The tail cone of a small unmanned aircraft is bonded to its fuselage end to end. A part inside has to align the two skins and carry the tail's loads across.

- Both skins are ABS, 1 mm thick, and flush outside. Each is formed in a left and a right half, which stay up to 0.5 mm thicker along their seams at the top and bottom. The cone starts 0.3 mm behind the fuselage's end.
- Outside section at the joint: 100.6 mm wide and 124 mm high, an oval a little fuller than an ellipse, given as a surface. Toward the nose each side widens by about 0.1 mm per mm, and the belly drops by 0.2.
- Loads: 42 N up or down, 240 mm behind the joint; 74 N of thrust pushing the cone forward, 20 mm above the section's middle.
- A frame's rear face stands 16.5 mm ahead of the joint.
- Motor and servo leads run through the middle, which stays open.
- 100 a year; -20 to 40 °C.

The section tapers and is no true ellipse, so a bent strip would not fit it. At 100 a year I sinter the ring from PA12, which needs no tool and follows the oval and the taper of both skins.

It is a plain band 24 mm long. Twelve millimetres go into the fuselage, which leaves 4.5 mm to the frame, and 11.7 mm lie in the cone. At its sides the outside sits 0.12 mm inside the skins, for adhesive. The front end is about 1 mm a side wider than the fuselage's open end, so the ring is laid into one half of each skin before the other half closes over it.

With 0.12 mm all round, the ring would be up to 0.5 - 0.12 = 0.38 mm too big at the seams, because the halves are thicker there. So its oval is 0.5 mm lower at the top and 0.5 mm higher at the bottom, and keeps its width and its wall. Under a 1 mm skin the gap grows smoothly from 0.12 mm at the sides to 0.62 at the seams; where a seam is 0.5 mm thicker, 0.12 is left. Twenty millimetres beside a seam the gap is still about 0.55 mm, so a skin that stays thick so far out clears the ring too. Thickened adhesive fills the gap, and the skins need no scraping.

The tail's load bends the joint with 42 × 0.24 = 10 N m, and the thrust with 74 × 0.02 = 1.5 N m. Spread round a ring of about 56 mm mean radius, that is 11,500 / (π × 56²) = 1.2 N per mm of edge; the thrust's own push adds 74 / (2π × 56) = 0.2. At 1.4 N per mm the bond sees about 0.12 MPa and a 1.2 mm wall about 1.2 MPa. So strength doesn't set the wall: 1.2 mm sinters soundly and yields to the skins as they close. It doesn't keep the oval by itself: with 1,700 MPa for PA12, a pinch of 1 N squeezes the free ring by 0.149 × 56³ / (1,700 × 24 × 1.2³ / 12) = about 4 mm. So a cradle cut to the outside section must hold both skins flush across the joint until the adhesive has cured. There is no web, so the whole middle stays free for the leads.

The part in CadQuery (millimetres):

```python
"""Joint ring. Bonded half into the fuselage and half into the tail cone. x runs to the nose and z up; the joint is at x = -458"""

import math
import cadquery as cq

DRAFT = 1.5  # at the parting of every formed half
BOND = 0.12
BODY = [(-838, 25, 190, 240), (-720, 29, 180, 246), (-600, 37, 162, 251), (-480, 48, 138, 256), (-350, 63, 109, 261),
        (-220, 80, 85, 268), (-100, 91, 72, 273), (20, 95, 69, 274), (140, 94, 72, 269), (250, 90, 77, 257),
        (330, 82, 82, 241), (390, 68, 90, 221), (432, 51, 102, 200), (458, 30, 121, 179), (469, 12, 139, 163)]
JOINT_X = -458
NOSE_X = 471
BODY_FULLNESS = (2.3, 2.7)  # back, belly: 2 is an ellipse
BODY_WALL = 1  # the cone's skin is as thick
LINING = BODY_WALL + BOND
SEAM_EXTRA = 0.5  # the formed halves stay up to so much thicker along their seams
SPIGOT = 12
BOTH = (1, -1)


def smooth(table, at):
    """The row of a table at any first value, on curves that pass through its rows and never overshoot them."""
    rates = [[(v - u) / (b[0] - a[0]) for u, v in zip(a[1:], b[1:])] for a, b in zip(table, table[1:])]
    slopes = [rates[0], *([2 * p * q / (p + q) if p * q > 0 else 0 for p, q in zip(a, b)] for a, b in zip(rates, rates[1:])), rates[-1]]
    k = min(max(sum(row[0] <= at for row in table) - 1, 0), len(table) - 2)
    h = table[k + 1][0] - table[k][0]
    t = (at - table[k][0]) / h
    return [(1 + 2 * t) * (1 - t) ** 2 * a + t * (1 - t) ** 2 * h * p + t * t * (3 - 2 * t) * b + t * t * (t - 1) * h * q
            for a, b, p, q in zip(table[k][1:], table[k + 1][1:], slopes[k], slopes[k + 1])]


def steps(start, end, count):
    return [start + (end - start) * k / (count - 1) for k in range(count)]


def spaced(points, count):
    """So many points at even steps along a finely divided line."""
    run = [0]
    for a, b in zip(points, points[1:]):
        run.append(run[-1] + math.dist(a, b))
    spots = [(min(sum(r <= s for r in run), len(run) - 1), s) for s in steps(0, run[-1], count)]
    return [tuple(u + (v - u) * (s - run[i - 1]) / (run[i] - run[i - 1]) for u, v in zip(points[i - 1], points[i])) for i, s in spots]


def arch(half, rise, fullness):
    """A quarter of a section, from the parting (half, 0) to the crown (0, rise), leaning in by the draft."""
    lean = math.tan(math.radians(DRAFT)) * rise
    circle = [(math.cos(t) ** (2 / fullness), math.sin(t) ** (2 / fullness)) for t in steps(0, math.pi / 2, 121)[:-1]] + [(0, 1)]
    return [((half - lean * up) * out, rise * up) for out, up in circle]


def curve(points, ways):
    points = [cq.Vector(*p) for p in points]
    step = (points[1] - points[0]).Length
    return cq.Edge.makeSpline(points, tangents=[cq.Vector(*w) * step for w in ways],
                              parameters=[float(k) for k in range(len(points))], scale=False)


def body_row(x, inset=0.0):
    """Half width, belly and back at x, so far under the outer face."""
    table = [(-math.sqrt(NOSE_X - r[0]), *r[1:]) for r in BODY]
    behind, here, ahead = (smooth(table, -math.sqrt(NOSE_X - x - d)) for d in (-0.5, 0, 0.5))
    return [v + sign * inset * math.hypot(1, b - a) for v, a, b, sign in zip(here, behind, ahead, (-1, 1, -1))]


def body_line(half, belly, back):
    """The left half of a section as fine (y, z) points, from the back down to the belly."""
    mid, high = (belly + back) / 2, (back - belly) / 2
    return [(y, mid + z) for z, y in arch(high, half, BODY_FULLNESS[0])] + [(y, mid - z) for z, y in arch(high, half, BODY_FULLNESS[1])[-2::-1]]


def hull(inset, x0, x1):
    """The fuselage as a solid, so far under its outer face, and deeper by SEAM_EXTRA at the top and bottom."""
    outline = [(x, 2 * body_row(x)[0]) for x in steps(x0, x1, 400)]
    lean, wires = math.tan(math.radians(DRAFT)), []
    for x, _ in spaced(outline, max(4, round((x1 - x0) / 22))):
        wide, belly, back = body_row(x, inset)
        points = spaced(body_line(wide, belly + SEAM_EXTRA, back - SEAM_EXTRA), 21)
        wires.append(cq.Wire.assembleEdges(
            [curve([(x, s * y, z) for y, z in points], [(0, s, -lean), (0, -s, -lean)]) for s in BOTH]))
    return cq.Workplane(obj=cq.Solid.makeLoft(wires))


ring = hull(LINING, JOINT_X - SPIGOT, JOINT_X + SPIGOT).cut(
    hull(LINING + 1.2, JOINT_X - SPIGOT - 1, JOINT_X + SPIGOT + 1))

result = ring
```
